This piece turns the swing of a bath mixer's lever into the up-and-down travel of a shuttle inside. Datum: the front face of the mixer's boss.

- It runs in a fixed gland with a 12 mm bore, from 8.5 mm behind the datum to 18.2 mm in front.
- Behind the gland is a 19 mm room with its floor at 11.5 mm. A slot in that floor, 10.4 mm wide, curves at 4 mm radius.
- Beyond it, 22 mm behind the datum, lies the shuttle's axis. The shuttle has a groove 10.1 mm wide, 16.5 mm outside and 5.5 mm at its waist.
- The lever has an 8.1 mm square socket, 12 mm deep, starting 18.5 mm in front.
- 35 degrees of swing gives 2.3 mm of travel.
- Water at 10 bar must not leak or push it out. The lever must stay put by itself.
- A hard hand applies 6 N·m.
- 20,000 a year.

Travel and slot agree on the crank: 4 mm × sin 35° = 2.3 mm. A 10 mm pin at that radius passes the slot and fills the groove. It is 7.8 mm long and ends 0.45 mm short of the shuttle's waist.

The piece is turned from CW617N brass bar; pin and square are milled. The pin stands on a disc 18.4 mm across and 2 mm thick, too big for the gland's bore. Pressure pushes outwards with 113 N, and a 0.5 mm PTFE washer between disc and gland takes it at about 1 MPa.

Three grooves in the shank hold 8.5x2 O-rings, squeezed 20% in the bore. They seal, and their friction keeps the lever where it is left.

The front end is an 8 mm square, 11 mm of it inside the lever. It is the weakest section in twist: 6,000 / (0.208 × 8³) = 56 MPa.

The part in CadQuery (millimetres):

```python
"""Diverter spindle."""

import cadquery as cq

EDGE = 0.4  # broken edges
CONE_L = 18
CRANK = 4
PIN_D = 10
PIN_L = 7.8
SPINDLE_D, SPINDLE_GROOVE, GROOVE_L, GROOVES, DISC_D, DISC_L = 12, 8.8, 2.65, (1, 6, 11), 18.4, 2
THRUST_WASHER = (18, 12.5, 0.5)  # outside, hole, thickness
SQUARE = 8
SQUARE_CORNERS = 10.5
SQUARE_L = 11
GLAND_IN = 8.5
END_PLAY = 0.3
PLAY = 0.06
LEVER_BACK = CONE_L + 0.5


def turned(side):
    """A solid about Z, from the (radius, z) points of its side."""
    points = [(0, side[0][1]), *side, (0, side[-1][1])]
    return cq.Workplane("XZ").polyline(points).close().revolve(360, (0, 0, 0), (0, 1, 0))


def ring_groove(root, z0, z1):
    return cq.Workplane("XY", origin=(0, 0, z0)).circle(root).circle(root / 2).extrude(z1 - z0)


GLAND_L = LEVER_BACK - END_PLAY


def round_stud(root, top):
    return [(SQUARE_CORNERS / 2, root), (SQUARE_CORNERS / 2, top - 1), (SQUARE_CORNERS / 2 - 1, top)]


def square_flats(root, top):
    """What is milled off a round stud to leave the square."""
    return (
        cq.Workplane("XY", origin=(0, 0, root))
        .circle(SQUARE_CORNERS)
        .rect(SQUARE, SQUARE)
        .extrude(top - root)
    )


SHANK_R, SQUARE_ROOT, SPINDLE_TOP, DISC_FRONT = (SPINDLE_D - PLAY) / 2, GLAND_L - EDGE, LEVER_BACK + SQUARE_L, -GLAND_IN - THRUST_WASHER[2]
DISC_BACK, PIN_END = DISC_FRONT - DISC_L, DISC_FRONT - DISC_L - PIN_L
SPINDLE = [(DISC_D / 2, DISC_BACK), (DISC_D / 2, DISC_FRONT), (SHANK_R, DISC_FRONT), (SHANK_R, SQUARE_ROOT - 1.5), *round_stud(SQUARE_ROOT, SPINDLE_TOP)]

spindle = turned(SPINDLE)
for z in GROOVES:
    spindle = spindle.cut(ring_groove(SPINDLE_GROOVE, z, z + GROOVE_L))

pin = (
    cq.Workplane("XY", origin=(CRANK, 0, PIN_END))
    .circle(PIN_D / 2)
    .extrude(PIN_L)
    .faces("<Z")
    .chamfer(EDGE)
)

result = spindle.union(pin).cut(square_flats(SQUARE_ROOT, SPINDLE_TOP))
```
